Design the tab that ties a crawler's rear guard to its frame. The guard is a 25 mm steel tube that runs level across the tail, just above two upright aluminium plates; on the outer face of each plate are two tapped M6 holes, 20 mm apart in a level row, 28 mm below the tube's axis and centred under it. People lift the tail by this tube, which can put 350 N on one tab, and the guard lives outdoors among blasting grit. With two per crawler, 200 are needed a year.

The tab has to join a steel tube permanently and an aluminium plate removably. I make it of S235, weld it to the tube and screw it to the plate; tube and tab are then coated together.

It is a flat piece, 38 mm wide, 36 mm high and 5 mm thick, laser-cut complete with its holes. The top edge is cut to a 25.1 mm circle, so the tube sits in a saddle that places it for welding.

Two 6.6 mm holes take the M6 screws. Below the saddle there is room for the weld and the screw heads. Across the holes 38 - 2 × 6.6 = 24.8 mm remain, so 350 N gives under 3 MPa as a straight pull. Bending counts for far more: outside the plate the tube runs straight for about 50 mm, and a hand at the end of that bends the tab sideways. If the tab took all of it, 350 × 50 / (24.8 × 5² / 6) gives about 170 MPa, still under the 235 MPa at which S235 yields. The thickness is therefore needed for lifting as well as for welding and knocks. Corners are rounded to 4 mm.

CAD program (CadQuery, mm):

```python
"""Guard tab, drawn flat in the crawler's own measures: x runs toward the tail from the drive axle, y up from the ground, and the tube's axis is at (368, 221)."""

import cadquery as cq

SIDES = (1, -1)  # right (+x), left
CLEAR = {3: 3.4, 4: 4.5, 5: 5.5, 6: 6.6, 8: 9, 12: 13}  # ISO 273 clearance holes

GUARD_REAR_Y, TAB_SCREW_Z = 368, 193
TAB_SCREWS = [(GUARD_REAR_Y + s * 10, TAB_SCREW_Z) for s in SIDES]
TUBE_D = 25
GUARD_LOW_Z = 221
TAB_W, TAB_T = 38, 5

tab = (
    cq.Workplane("XY", origin=(GUARD_REAR_Y, TAB_SCREW_Z - 10, 0))
    .box(TAB_W, GUARD_LOW_Z - TAB_SCREW_Z + 8, TAB_T, centered=(True, False, False))
    .edges("|Z")
    .fillet(4)
    .copyWorkplane(cq.Workplane("XY", origin=(0, 0, TAB_T)))
    .moveTo(GUARD_REAR_Y, GUARD_LOW_Z)
    .circle(TUBE_D / 2 + 0.05)
    .cutThruAll()
    .pushPoints(TAB_SCREWS)
    .hole(CLEAR[6])
)

result = tab
```
